A toy beast has a stubby arm at each shoulder that pops up when the head rises. This is the left one.

It turns on a 2 mm steel pin that points outward and 25° down. Datum: the point on the pin's axis 0.3 mm out from the body's lug. The pin's head, 3.6 mm across, bears 6.4 mm out.

What moves it is a finger inside the body, 0.8 to 3.2 mm inboard of the datum. Its top is 10 mm below at first and about 7 mm below at the end, and its front face travels from 12 mm aft to 2 mm ahead. That should tip the arm up by 60°. A window in the body's side, 8 mm ahead to 16 mm aft and 3.4 to 12.5 mm below, gives access.

The arm must fall back unaided and come to rest level. A ceiling 4.6 mm above the datum, starting 3.3 mm aft, can stop it. Expect a child to pull it outward with 70 N. 200,000 a year.

Gravity is the return spring, so most of the plastic lies ahead of the pin: a barrel 9.2 mm wide that reaches 12.5 mm forward, with a bevelled nose. It is hollow, with 1.3 mm walls, but solid round the pin.

A lever 12.5 mm long points aft and 56° down through the window. Turning it 60° takes its tip from 7 mm aft to 5.5 mm ahead; by then the finger's top edge bears higher up the lever. Because the pin is canted, the tip drifts sideways as it swings; a peg 2.8 mm thick and 4.2 mm long keeps it in line with the finger.

A heel, 2.6 mm thick, reaches 8 mm aft and 4.9 mm up. It meets the ceiling as the arm comes level.

The bore is 2.3 mm at its outer end and narrows with draft. The pin's head sinks into a 3.9 mm recess, and at 70 N it bears on about 6 mm², or 12 MPa. The arm is injection moulded in ABS and parts on its flat inner face.

CAD program (CadQuery, mm):

```python
"""Left arm."""

import math
import cadquery as cq

DRAFT = 0.7
PLAY = 0.2  # running clearance on a moulded diameter
SHAFT = 2


def polar(at, length, angle):
    return at[0] + length * math.cos(math.radians(angle)), at[1] + length * math.sin(math.radians(angle))


GROOVE = 0.9
GROOVE_DEEP = 0.35
ARM_HALF = 4.6
ARM_L = 12.5
ARM_H = 8
ARM_LEVER = 12.5
ARM_LEVER_ANGLE = -56
ARM_TIP_H = 4.2
ARM_PIN_HEAD = 3.6
ARM_HEEL, ARM_HEEL_T, ARM_PIN_SEAT = (8, 4.9), 2.6, 6.2  # the heel stops under the ceiling


def level(z):
    return cq.Workplane("XY", origin=(0, 0, z))


def arm_form(wall=0):
    """About the arm's pin, z outward: a barrel with a bevelled nose."""
    past = float(wall > 0)
    length, width = ARM_L - ARM_HALF, 2 * (ARM_HALF - wall)
    form = (
        level(-past)
        .center(-length / 2, 0)
        .slot2D(length + width, width)
        .extrude(ARM_H - wall + past, taper=1)
        .faces(">Z")
        .edges()
        .fillet(ARM_HALF - 0.9 - wall)
    )
    bevel = cq.Plane(origin=(-ARM_L, 0, 1.5), xDir=(0, 1, 0), normal=(-1, 0, 0.8))
    return form.cut(cq.Workplane(bevel).workplane(offset=-wall).rect(40, 40).extrude(20))


tip = polar((0, 0), ARM_LEVER, ARM_LEVER_ANGLE)

# the room ends at a leaning wall beside the pin
solid_end = (
    cq.Workplane("XZ")
    .polyline([
        (-2.4, -1),
        (ARM_HALF, -1),
        (ARM_HALF, ARM_H - 1),
        (-2.4 - ARM_H * math.tan(math.radians(1)), ARM_H - 1),
    ])
    .close()
    .extrude(ARM_HALF, both=True)
)
room = arm_form(1.3).cut(solid_end)

lever = (
    level(0)
    .center(*polar((0, 0), ARM_LEVER / 2, ARM_LEVER_ANGLE))
    .slot2D(ARM_LEVER + 2.8, 2.8, ARM_LEVER_ANGLE)
    .extrude(1.8)
)
web = (
    level(0)
    .polyline([(0, -2), (-2, -ARM_HALF + 0.4), polar(tip, 1.3, ARM_LEVER_ANGLE - 90), tip])
    .close()
    .extrude(1.8)
)
heel = (
    level(0)
    .polyline([(1, -2.5), (ARM_HEEL[0], ARM_HEEL[1] - 1.4), ARM_HEEL, (1, ARM_HALF - 0.8)])
    .close()
    .extrude(ARM_HEEL_T)
)
peg = level(0).center(*tip).circle(2.8 / 2).extrude(ARM_TIP_H, taper=DRAFT)

groove_end = -ARM_PIN_HEAD / 2 - 0.8
groove = (
    level(ARM_H)
    .center((groove_end - ARM_L) / 2, 0)
    .rect(groove_end + ARM_L, GROOVE)
    .extrude(-GROOVE_DEEP)
)
pin_seat = level(ARM_H).circle((ARM_PIN_HEAD + 0.3) / 2).extrude(ARM_PIN_SEAT - ARM_H)
pin_hole = level(ARM_H).circle((SHAFT + PLAY + 0.1) / 2).extrude(-ARM_H, taper=0.5)

result = (
    arm_form()
    .cut(room)
    .union(lever)
    .union(web)
    .union(heel)
    .union(peg)
    .cut(groove)
    .cut(pin_seat)
    .cut(pin_hole)
)
```
